This part joins motor, gear and brake of a robot's elbow drive, and centres the drive in its link. Depths count back from the gear flange's rear face; angles are seen from behind.

- Gear: body 74 mm diameter, 25.5 mm deep; flange 95 mm, with twelve M3 screws on an 84 mm circle, the first at 15°, and two M3 threads on 87 mm at 0° and 180°.
- Link: seat face 8 mm deep, bore 78 mm.
- Stator: 70 mm diameter, from 32.5 to 42.5 mm deep; windings reach 5 mm further and stay within 66 mm.
- Rotor bearing: 37 mm outside, 7 mm wide, front face 48.5 mm deep.
- Brake: seat 57 mm deep, three M3 at 32 mm radius, at 60°, 180° and 300°.
- Leads run to the rear: motor at 156°, torque sensor at 225° from the gear's back.
- The gear's reaction, 100 N m at peak, passes to the link here.
- 1,000 a year.

Gear, stator and bearing must share one axis, so their seats belong in one turned piece. 6061-T6 bar machines well and carries the stator's heat to the link.

The front flange fills the 8 mm between gear and link and is clamped by the gear's twelve screws. The 100 N m passes by friction: at a 42 mm radius it is 2.4 kN, or about 1.3 kN of clamping per screw at a friction of 0.15. Two countersunk holes take screws that hold the housing on the gear before it enters the link.

Behind the flange a 77.97 mm sleeve centres in the link. The can then steps down to 76 mm, which leaves 3 mm of wall round the stator's bonded seat. A shoulder stops the stator at its rear end.

The bearing's pocket is 0.3 mm deeper than needed, so the bearing finds its place on the shaft and isn't strained.

The motor lead leaves by a 6 mm hole. The sensor's lead lies in a 4 mm groove outside, where 1 mm of wall remains.

The model, in CadQuery:

```python
"""Motor housing 20. The gear flange's rear face lies on z = 0 and the brake's end looks down, so depths run along -z; angles seen from behind turn the other way about z."""

import math
import cadquery as cq

LEAD_IN = 0.5
PILLARS_AT = (60, 180, 300)
SENSOR_LEAD = 225
LEAD_GROOVE = 4
SLIP = 0.03
BOND = 0.05
PITCH_M3 = 0.5
CLEAR_M3 = 3.4
SINK_M3 = 6.7

od, pcd, n, m = 95, 84, 12, 3
body, depth, out_z, gear_l = 74, 25.5, 19, 51.5
stator, stack, coil, can = 70, 10, 5, 76
pillar_r, motor_lead = 32, 156
bearing = (25, 37, 7)
mount_t = 8

sleeve = body + 4
hub_end = out_z + 1 - gear_l
stack_top = hub_end - 1
stack_end = stack_top - stack
wall = stack_end - coil - 1
back = wall - bearing[2] - 1.5
lead_r = stator / 2 - 3


def polar(r, angle):
    return r * math.cos(math.radians(angle)), r * math.sin(math.radians(angle))


def level(z, up=1):
    return cq.Workplane(cq.Plane((0, 0, z), (1, 0, 0), (0, 0, up)))


# Outer and inner (diameter, z), both rising in z
seat, seat_d, step, lip = sleeve - SLIP, bearing[1] + SLIP, -depth - 0.5, wall - bearing[2] - 0.3
outside = [(can - 1, back), (can, back + LEAD_IN), (can, step - 3), (seat - 1, step - 3), (seat, step - 2.5), (seat, -mount_t), (od, -mount_t), (od, 0)]
inside = [(bearing[1] - 3, back), (bearing[1] - 3, lip), (seat_d, lip), (seat_d, wall - 0.3), (seat_d + 0.6, wall),
          (stator - 2, wall), (stator - 2, stack_end), (stator + BOND, stack_end), (stator + BOND, step - LEAD_IN), (stator + 1, step),
          (body + SLIP, step), (body + SLIP, -LEAD_IN), (body + 1, 0)]

housing = (
    cq.Workplane("XZ")
    .polyline([(d / 2, z) for d, z in outside + inside[::-1]])
    .close()
    .revolve(360, (0, 0, 0), (0, 1, 0))
)

# Blind threads for the pillars, with the drill's run beyond them
pillars = [polar(pillar_r, a) for a in PILLARS_AT]
housing = (
    housing.copyWorkplane(level(back, -1))
    .pushPoints(pillars)
    .hole(m, 5)
    .pushPoints(pillars)
    .hole(m - PITCH_M3, 5 + 3 * PITCH_M3)
)

# The motor's lead
housing = (
    housing.copyWorkplane(level(back, -1))
    .pushPoints([polar(lead_r, motor_lead)])
    .hole(coil + 1, wall - back + 0.5)
)

# The link's screws, astride the x axis
housing = (
    housing.copyWorkplane(level(0))
    .polarArray(pcd / 2, 180 / n, 360, n)
    .hole(CLEAR_M3, mount_t + 0.5)
)

# Two countersunk screws hold the motor housing on the gear until the link's screws are in
keeper_r = (sleeve + od + 1) / 4
housing = (
    housing.copyWorkplane(level(-mount_t, -1))
    .pushPoints([(keeper_r, 0), (-keeper_r, 0)])
    .cskHole(CLEAR_M3, SINK_M3 + 0.2, 90, mount_t + 0.5)
)

# The groove for the torque sensor's lead, at the gear's back; it breaks into the gear's bore
lead_groove = cq.Plane((*polar(body / 2 - 1, -SENSOR_LEAD), -depth), (0, 0, 1), (*polar(1, -SENSOR_LEAD), 0))
groove = (
    cq.Workplane(lead_groove)
    .center(back / 2, 0)
    .slot2D(-back + LEAD_GROOVE, LEAD_GROOVE)
    .extrude(4)
)

result = housing.cut(groove)
```
